Two buttons on a robot's wrist let the operator guide the arm by hand. Each passes a finger's push through a sealed cap to a small switch.

Heights are from the floor of a dish in the cap:

- Switch plunger: 3.4 across, its top 6.9 below the floor, travel 0.5.
- Hole in the floor: 14.5 across.
- A rubber membrane 0.5 thick lies on the floor and spans the hole, with a 3.6 mm opening in its centre. The button must seal in it and be held by it.
- The dish's rim is 2 above the floor. The button should be easy to find with a glove but stand no more than 1 above the rim.
- Push: up to 30 N, from a thumb.
- Coolant splash and oil.

300 a year.

The membrane both seals and holds, so the button is shaped to snap into it. A neck 4 mm across and 0.5 long sits in the 3.6 mm opening and stretches it slightly. Sintered plastic is too rough for so light a grip to keep oil out, so the neck is bedded in liquid gasket when the button is fitted. The 5.4 mm stem below stretches it by half as it is pushed through, and then can't slip back by itself.

The stem reaches down to the plunger and covers it. Above the membrane an 8 mm land presses on the rubber, which flexes between this land and the edge of the hole.

The head is 14 mm across for a gloved thumb. Its underside is 0.6 above the membrane: the switch's 0.5 travel plus 0.1, so, pushed straight, it never bottoms on the rubber before the switch closes. Its top stands 0.5 above the rim.

Sintered PA12 suits 300 a year without a mould. At 30 N in the middle of the head the neck sees 30 / 12.6 = 2.4 MPa. A push off the middle bends it too, but the stem only stands on the switch: with a push further out than the stem's edge, at 2.7 mm, the button tips until its head rests on the rubber at the edge of the hole, and the cap bears the rest. So bending adds at most 30 x 2.7 / 6.3 = 13 MPa, which makes 15 MPa in all. The neck's sharp corners can double that to about 30 MPa. Sintered PA12 breaks at about 45 MPa, so the neck holds.

CAD program (CadQuery, mm):

```python
"""Button. Buttoned through the membrane, which seals on its neck; the head stands clear by the key's travel. z points out of the cap, and the dish's floor is at z = 22."""

import cadquery as cq

PCB = 1.6
INTERFACE_H = 24
INTERFACE_BOARD_Z = 11
BUTTON_D = 14
SWITCH_H = 2.5
KEY_TRAVEL = 0.5
DISH = 2
MEMBRANE_T = 0.5
BUTTON_STEM = 5.4
BUTTON_NECK = 4
BUTTON_LAND = 8
BUTTON_HEAD = 1.4


def disc(bottom, diameter, top):
    """A cylinder about the z axis, from bottom to top."""
    return cq.Workplane("XY", origin=(0, 0, bottom)).circle(diameter / 2).extrude(top - bottom)


start, neck = INTERFACE_BOARD_Z + PCB + SWITCH_H, INTERFACE_H - DISH
head = neck + MEMBRANE_T + KEY_TRAVEL + 0.1
lead = 0.2

result = (
    disc(start, BUTTON_STEM, neck).edges("%CIRCLE").chamfer(lead)
    .union(disc(neck, BUTTON_NECK, neck + MEMBRANE_T))
    .union(disc(neck + MEMBRANE_T, BUTTON_LAND, head).faces("<Z").edges().chamfer(lead))
    .union(disc(head, BUTTON_D, head + BUTTON_HEAD).edges("%CIRCLE").chamfer(lead))
)
```
